Design the wooden gear that passes the drive from a crank pinion to a larger gear in a display automaton. Both neighbours have module 1.75 and a 25 degree pressure angle.

| | Pinion | Larger gear |
|---|---|---|
| Teeth | 6 | 17 |
| Distance to its axis | 15.75 mm | 25.375 mm |
| Outside / root diameter | 14.5 / 6.8 mm | 33.2 / 26.2 mm |
| Tooth thickness on the pitch circle | 3.11 mm | 2.97 mm |

The gear sits on a 3 mm brass square with 0.8 mm corner radii, against a collar. From that collar's face the larger gear fills 0 to 4 mm, within the pinion's width, and a crank disc sweeps past at 4.95 mm. It carries 20 N mm at 30 rpm. Rooms are heated, and humidity varies, so leave at least 0.25 mm of backlash in each mesh, before lacquer. The edition takes 60 a year.

The centre distances settle the tooth count: 2 x 15.75/1.75 - 6 = 12, and the larger gear gives the same.

The pinion's teeth are thick, so these are made thin by a profile shift of -0.45 mm. They measure 2.13 mm on the pitch circle. With a circular pitch of 5.50 mm, that leaves 0.26 mm of backlash at the pinion and 0.40 mm at the larger gear. The outside diameter is 23.4 mm and the root 16 mm, so tips clear roots by at least 0.5 mm in both meshes.

Solid wood would leave some teeth with the grain across them. The blank is plywood of three crossed cherry layers, so every tooth has a layer with its grain within 45 degrees of the tooth's length. Teeth and square hole are routed in one set-up, and the round roots, about 1.2 mm in radius, let a small cutter through.

At 4 mm thick it matches the larger gear and stays 0.95 mm clear of the disc. The hole is 3.05 mm square, for a glue line, with a 0.3 mm lead-in on the collar side.

The model, in build123d:

```python
"""Right intermediate gear."""

import math
from build123d import *

GLUE = 0.05  # glue line round a pin or a square
LEAD = 0.3
CORNER_R = 0.8  # inside corners, just over the smallest cutter
SQUARE = 3  # across the flats of the driving squares
MODULE = 1.75
PRESSURE_ANGLE = 25
BACKLASH = 0.4  # before lacquer, of a pair whose shifts cancel
PINION_TEETH = 6
RIGHT_IDLER_TEETH, RIGHT_MAIN_TEETH = 12, 17
LEFT_IDLER_TEETH, LEFT_MAIN_TEETH = 9, 20
TOOTH_FORMS = {
    PINION_TEETH: (14.5, 6.8, 0.6),
    RIGHT_IDLER_TEETH: (23.4, 16, -0.45),
    RIGHT_MAIN_TEETH: (33.2, 26.2, 0.45),
    LEFT_IDLER_TEETH: (19.1, 11.8, 0.2),
    LEFT_MAIN_TEETH: (38, 30.3, -0.2),
}
GEAR_T = 4


def polar(radius, angle, centre=(0, 0)):
    return centre[0] + radius * math.cos(math.radians(angle)), centre[1] + radius * math.sin(math.radians(angle))


def mouths(part):
    """The edges of all openings in the face on z = 0, which lies against the collar."""
    return [e for wire in part.faces().sort_by(Axis.Z)[0].inner_wires() for e in wire.edges()]


def toothed(teeth):
    """A gear's outline: involute flanks drawn as arcs, radial under the base circle, with round roots. A tooth points along +x."""
    pitch_r, pitch = MODULE * teeth / 2, 360 / teeth
    base_r = pitch_r * math.cos(math.radians(PRESSURE_ANGLE))
    tip_d, root_d, shift = TOOTH_FORMS[teeth]
    tip_r, root_r = tip_d / 2, root_d / 2
    thicker = shift * math.tan(math.radians(PRESSURE_ANGLE)) - BACKLASH / 4

    def half_tooth(radius):
        involute = lambda r: math.tan(a := math.acos(min(base_r / r, 1))) - a
        return pitch / 4 + math.degrees(involute(pitch_r) - involute(radius) + thicker / pitch_r)

    half_gap = math.radians(pitch / 2 - half_tooth(base_r))
    round_r = root_r * math.cos(half_gap) / (1 - math.sin(half_gap))
    flank_r = max(base_r, round_r)
    flank = (flank_r, (flank_r + tip_r) / 2, tip_r)
    with BuildSketch(mode=Mode.PRIVATE) as outline:
        with BuildLine():
            for k in range(teeth):
                middle = k * pitch
                for side in (-1, 1):
                    ThreePointArc(*(polar(r, middle + side * half_tooth(r)) for r in flank))
                    if round_r < flank_r:
                        Line(*(polar(r, middle + side * half_tooth(r)) for r in (round_r, flank_r)))
                CenterArc((0, 0), tip_r, middle - half_tooth(tip_r), 2 * half_tooth(tip_r))
                ThreePointArc(polar(round_r, middle + half_tooth(round_r)), polar(root_r, middle + pitch / 2), polar(round_r, middle + pitch - half_tooth(round_r)))
        make_face()
    return outline.sketch


teeth = RIGHT_IDLER_TEETH

with BuildPart() as gear:
    extrude(toothed(teeth), amount=GEAR_T)
    with BuildSketch():
        RectangleRounded(SQUARE + GLUE, SQUARE + GLUE, CORNER_R)
    extrude(amount=GEAR_T, mode=Mode.SUBTRACT)
    chamfer(mouths(gear), LEAD)

result = gear.part
```
